- Carries a track's front idler and slides in the track beam to set the tension: 25 mm back, 15 mm forward.
- Datum: the idler's axis. The idler's bearing boss, 58 mm across and 62 mm long, lies on it.
- The beam is a channel, open below, 55 mm wide inside. Its roof is 27 mm above the datum, and it runs from 82 to 490 mm behind it.
- Plates inside the beam leave 42 mm between them, up to 2 mm above the datum.
- Two M10 bolts clamp through slots in the roof, 332 and 440 mm back. Their nuts are on top, and no spanner reaches inside.
- Two 12 mm cross pins guide it between the beam's sides, 107 and 402 mm back, 13 mm up.
- Loads: 3.5 kN rearward, 2.5 kN upward.
- 800 a year.

A length of 40 × 40 × 3 hollow section in S235 passes between the plates with 1 mm on each side and lies flat under the beam's roof. It is sawn to 448 mm. Slid fully back it still ends 5 mm inside the beam.

The worst bending comes with the idler fully forward: 2.46 kN acts 97 mm ahead of the beam's edge, 239 N m, or about 50 MPa.

The front end is notched to the boss's 58 mm, so the weld follows a curve. For the clamps I use coach bolts. They go in through 25 mm holes in the lower wall, and their square necks sit in 10.5 mm broached holes in the upper one, so they cannot turn while the nuts are tightened from above. The pins' holes are 12.1 mm. With 295 mm between the pins, the idler stays in line.

The model, in FreeCAD:

```python
"""Slider. Its origin is the idler's axis; it runs along x toward the rear."""

import FreeCAD as App
import Part
from FreeCAD import Vector

BAND, TREAD = 12, 12
RUN_Z = BAND + TREAD  # the face that the wheels run on
IDLER_Y = -332
IDLER_R = 95
IDLER_Z = RUN_Z + IDLER_R
IDLER_BOSS_D = 58
BEAM_T = 4
BEAM_TOP = 150
STUD_YS = (0, 108)
SLIDER, SLIDER_WALL, SLIDER_REAR, HEAD_HOLE, NECK_HOLE = 40, 3, 128, 25, 10.5
GUIDE_D = 12
GUIDE_YS = (-225, 70)
GUIDE_Z = 132
SLIDER_Z = BEAM_TOP - BEAM_T - SLIDER / 2


def bore(at, way, d, depth):
    """A hole of this depth that goes in at a point."""
    return Part.makeCylinder(d / 2, depth, Vector(*at), Vector(*way))


def rounded_bar(width, height, radius, length):
    """A bar along x, centred on the origin, with its long edges rounded."""
    bar = Part.makeBox(length, width, height, Vector(-length / 2, -width / 2, -height / 2))
    return bar.makeFillet(radius, [e for e in bar.Edges if e.BoundBox.XLength > length / 2])


def box_tube(width, height, wall, length):
    """A length of rectangular hollow section along x."""
    outer = rounded_bar(width, height, 1.5 * wall, length)
    inner = rounded_bar(width - 2 * wall, height - 2 * wall, 0.5 * wall, length)
    return outer.cut(inner)


lift, length = SLIDER_Z - IDLER_Z, SLIDER_REAR - IDLER_Y
slider = box_tube(SLIDER, SLIDER, SLIDER_WALL, length - 12).translated(Vector((length + 12) / 2, 0, lift))
slider = slider.cut(bore((0, -SLIDER, 0), (0, 1, 0), IDLER_BOSS_D, 2 * SLIDER))
for y in STUD_YS:  # coach bolts go in from below, and their necks cannot turn in the upper wall
    x = y - IDLER_Y
    slider = slider.cut(Part.makeBox(NECK_HOLE, NECK_HOLE, SLIDER, Vector(x - NECK_HOLE / 2, -NECK_HOLE / 2, lift)))
    slider = slider.cut(bore((x, 0, lift), (0, 0, -1), HEAD_HOLE, SLIDER))
for y in GUIDE_YS:
    slider = slider.cut(bore((y - IDLER_Y, -SLIDER, GUIDE_Z - IDLER_Z), (0, 1, 0), GUIDE_D + 0.1, 2 * SLIDER))

result = slider.removeSplitter()
Part.show(result)
```
